Service crews want to read the oil temperature of a sealed transformer without opening it. A thermometer is to be put in from above, through the cover, and must never touch oil or gas. Heights are from the cover's top face.

- Cover: 5 mm steel with a 20.4 mm hole.
- Thermometer: a straight stem up to 11 mm thick, with its bulb at the tip.
- Oil level: 86 mm down in the coldest state, 73 mm down in the hottest. The bulb must stand in oil at both.
- The core's frame begins 185 mm down; keep 20 mm away from it.
- Bare terminals stand round the pocket on the cover: the nearest 400 V one is 80 mm from its axis, the nearest 6 kV one 113 mm. A thermometer goes in or out only with the transformer switched off and earthed.
- Cap: a hexagon cap with an M20 × 1.5 thread, 12 mm deep, keeps rain out when no thermometer is fitted.
- The tank's pressure runs from −31 to +27 kPa, and the joint with the cover must stay tight.
- Mineral oil at up to about 100 °C below, weather above.
- 1,500 a year.

If the pocket is one piece with a blind hole, the only place that can leak is its joint with the cover. I turn it from S235 bar, drill it from the top and weld it to the cover.

The well is 20 mm thick and reaches 120 mm below the cover's top. The 12 mm bore ends at 112 mm, so the bulb stands 26 mm under even the coldest oil. The well still ends well above the core's frame. The bore leaves the well a wall of 4 mm.

A collar, 26 mm across and 6 mm high, rests on the cover. It sets the depth by itself and puts the weld on top, where it can be reached and checked. Above it the pocket rises to 24 mm and carries the M20 × 1.5 thread for the cap. The cap covers the upper 12 mm, so it closes on the mouth before it can touch the collar. The thread is masked when the cover is painted.

CAD program (FreeCAD, mm):

```python
"""Thermometer pocket. Origin on the cover's top."""

from math import radians, tan

import FreeCAD as App
import Part
from FreeCAD import Vector

FINE_PITCH = 1.5
POCKET_D = 20
POCKET_BORE = 12
POCKET_UP = 24
POCKET_DOWN = 120
POCKET_DEPTH = 136
POCKET_COLLAR_D = 26
POCKET_COLLAR_H = 6


def lean(height, angle):
    """What a slope of this many degrees rises over this length; here, the depth of the drill's point."""
    return height * tan(radians(angle))


def lead_in(pitch):
    """The chamfer that starts an outside thread below its root."""
    return round(0.7 * pitch, 1)


def edges_at(shape, z):
    """The edges centred at this height."""
    return [e for e in shape.Edges if abs(e.CenterOfMass.z - z) < 1e-4]


r, bore, collar, lead, floor = POCKET_D / 2, POCKET_BORE / 2, POCKET_COLLAR_D / 2, lead_in(FINE_PITCH), POCKET_UP - POCKET_DEPTH

stem = Part.makeCylinder(r, POCKET_DOWN + POCKET_UP, Vector(0, 0, -POCKET_DOWN))
stem = stem.makeFillet(3, edges_at(stem, -POCKET_DOWN))
stem = stem.makeChamfer(lead, edges_at(stem, POCKET_UP))

flange = Part.makeCylinder(collar, POCKET_COLLAR_H)
flange = flange.makeFillet(0.5, edges_at(flange, POCKET_COLLAR_H))

tip = lean(bore, 20)
drill = Part.makeCylinder(bore, POCKET_DEPTH, Vector(0, 0, floor))
drill = drill.fuse(Part.makeCone(0, bore, tip, Vector(0, 0, floor - tip)))

result = stem.fuse(flange).cut(drill).removeSplitter()
Part.show(result)
```
